- Seals the bottom cover of a robot's base against dust and splashes, IP54.
- Cover: flat steel disc, Ø304, 2 mm thick, with eight M4 screws evenly spaced on a 293 mm circle.
- Base: milled ring face, from the 278 mm opening out to a 306 mm recess wall.
- The gap between them closes to 1 mm.
- A gearbox above may drip oil.
- The cover comes off for work on the cables.
- 800 a year.

The joint is flat and static, so a ring stamped from sheet is enough; one stroke of a steel-rule die makes outline and holes together. NBR withstands the gearbox oil.

In the 1 mm gap, a 1.2 mm sheet of solid NBR would need a squeeze of 0.2 mm, about 17%. The 2 mm cover can't hold that between screws that stand 112 mm apart. Solid NBR (E about 5 MPa) pushes back with at least 0.8 MPa, or 10 N per mm of length on a 12 mm band. That would bow even a 40 mm wide strip of the cover, clamped at both screws, by 10 × 112⁴ / (384 × 210,000 × 27) = 0.7 mm. Such a ring would be slack midway between the screws, where dust and splashes could pass. The sheet is therefore soft closed-cell NBR sponge, 2 mm thick: squeezed to the same 1 mm, it presses with about 0.1 MPa and bows the cover by only about 0.1 mm. That is only about 140 N for each screw, and nothing but the sponge stops the cover, so screws tightened as usual would crush it. They must go in with thread locker and stop one and a half turns (1.05 mm) after their heads bring the cover against the sponge.

The ring follows the cover's 304 mm edge. Its 280 mm bore lies 1 mm back from the base's opening, so no rubber hangs inside. That makes a band 12 mm wide. The 4.5 mm screw holes leave 3.25 mm of rubber outside them and 4.25 mm inside, so the seal runs unbroken past every screw.

The part in build123d (millimetres):

```python
"""Floor gasket."""

import math
from collections import namedtuple
from build123d import *

COARSE = {2.5: 0.45, 3: 0.5, 4: 0.7, 5: 0.8, 6: 1, 8: 1.25, 10: 1.5, 12: 1.75, 16: 2}  # ISO 261 pitches
CLEAR = {3: 3.4, 4: 4.5, 5: 5.5, 6: 6.6, 8: 9, 10: 11, 16: 18}  # ISO 273 medium holes, but 18 instead of 17.5 for M16


def facing(way, x=0, y=0, z=0):
    """A plane through the point whose normal is the named axis."""
    normal = {"+X": (1, 0, 0), "-X": (-1, 0, 0), "+Y": (0, 1, 0), "-Y": (0, -1, 0), "+Z": (0, 0, 1), "-Z": (0, 0, -1)}[way]
    return Plane((x, y, z), x_dir=(0, 1, 0) if "X" in way else (1, 0, 0), z_dir=normal)


def polar(r, angle):
    return r * math.cos(math.radians(angle)), r * math.sin(math.radians(angle))


def circle_of(diameter, count, start=0):
    return [polar(diameter / 2, start + 360 * k / count) for k in range(count)]


def rounded_polygon(points):
    """A face from corners (x, y) or (x, y, radius)."""
    edges, ends = [], []
    for k, (x, y, *radius) in enumerate(points):
        here = Vector(x, y)
        back, ahead = [(Vector(*points[i % len(points)][:2]) - here).normalized() for i in (k - 1, k + 1)]
        half = math.radians(back.get_angle(ahead)) / 2
        cut = radius[0] / math.tan(half) if radius else 0
        middle = here + (back + ahead).normalized() * radius[0] * (1 / math.sin(half) - 1) if radius else None
        ends.append((here + back * cut, middle, here + ahead * cut))
    for (enter, middle, leave), following in zip(ends, [*ends[1:], ends[0]]):
        if middle is not None:
            edges.append(Edge.make_three_point_arc(enter, middle, leave))
        edges.append(Edge.make_line(leave, following[0]))
    return Face(Wire(edges))


def turned(profile, plane=Plane.XY):
    """A solid of revolution about the plane's normal, from corners (radius, height[, corner radius])."""
    half = Plane(plane.origin, x_dir=plane.x_dir, z_dir=-plane.y_dir) * rounded_polygon(profile)
    return Solid.revolve(half, 360, Axis(plane.origin, plane.z_dir))


def seat(steps, plane, above=6):
    """What a cutter takes out below a plane: steps of (diameter, depth[, lead-in]), each narrower than the last."""
    profile, top = [(0, above)], above
    for d, depth, *lead in steps:
        c = lead[0] if lead else 0
        profile += [(d / 2 + c, top), (d / 2, top - c)] if c else [(d / 2, top)]
        profile.append((d / 2, top := -depth))
    return turned([*profile, (0, top)], plane)


Holes = namedtuple("Holes", "plane points d depth thread", defaults=[0])  # drilled down from the plane; thread: (size, pitch, depth)


def tapped(plane, points, size, depth, through=False, pitch=None):
    pitch = pitch or COARSE[size]
    core = round(round((size - pitch) * 20 + 0.01) / 20, 2)
    return Holes(plane, points, core, depth if through else depth + 3 * pitch, (size, pitch, depth))


def drill(*tables):
    """Cuts tables of holes from the part being built."""
    tools = []
    for holes in tables:
        steps = [(holes.d, holes.depth)]
        if holes.thread:
            size, _, depth = holes.thread
            steps = [(size, depth)] + steps * (holes.depth > depth)
        tools += [seat(steps, Plane(place), above=2) for place in places(holes)]
    add(tools, mode=Mode.SUBTRACT)


def places(holes, lift=0):
    return [holes.plane.location * Pos(x, y, lift) for x, y in holes.points]


FLOOR_D = 304
FLOOR_Z = 7.5
FLOOR_WINDOW = 280
FLOOR_TAPS = tapped(facing("-Z", z=FLOOR_Z), circle_of(293, 8, 22.5), 4, 7)
GASKET_T = 2  # soft closed-cell NBR sponge, unsqueezed; the gap is 1 mm


def plate(face, thickness, *taps):
    with BuildPart() as part:
        extrude(face, amount=thickness, dir=(0, 0, 1))
        if taps:
            drill(*taps)
    return part.part


def floor_flat(window=0):
    with BuildSketch() as flat:
        Circle(FLOOR_D / 2)
        with Locations(*FLOOR_TAPS.points):
            Circle(CLEAR[4] / 2, mode=Mode.SUBTRACT)
        if window:
            Circle(window / 2, mode=Mode.SUBTRACT)
    return flat.face()


result = plate(floor_flat(FLOOR_WINDOW), GASKET_T)
```
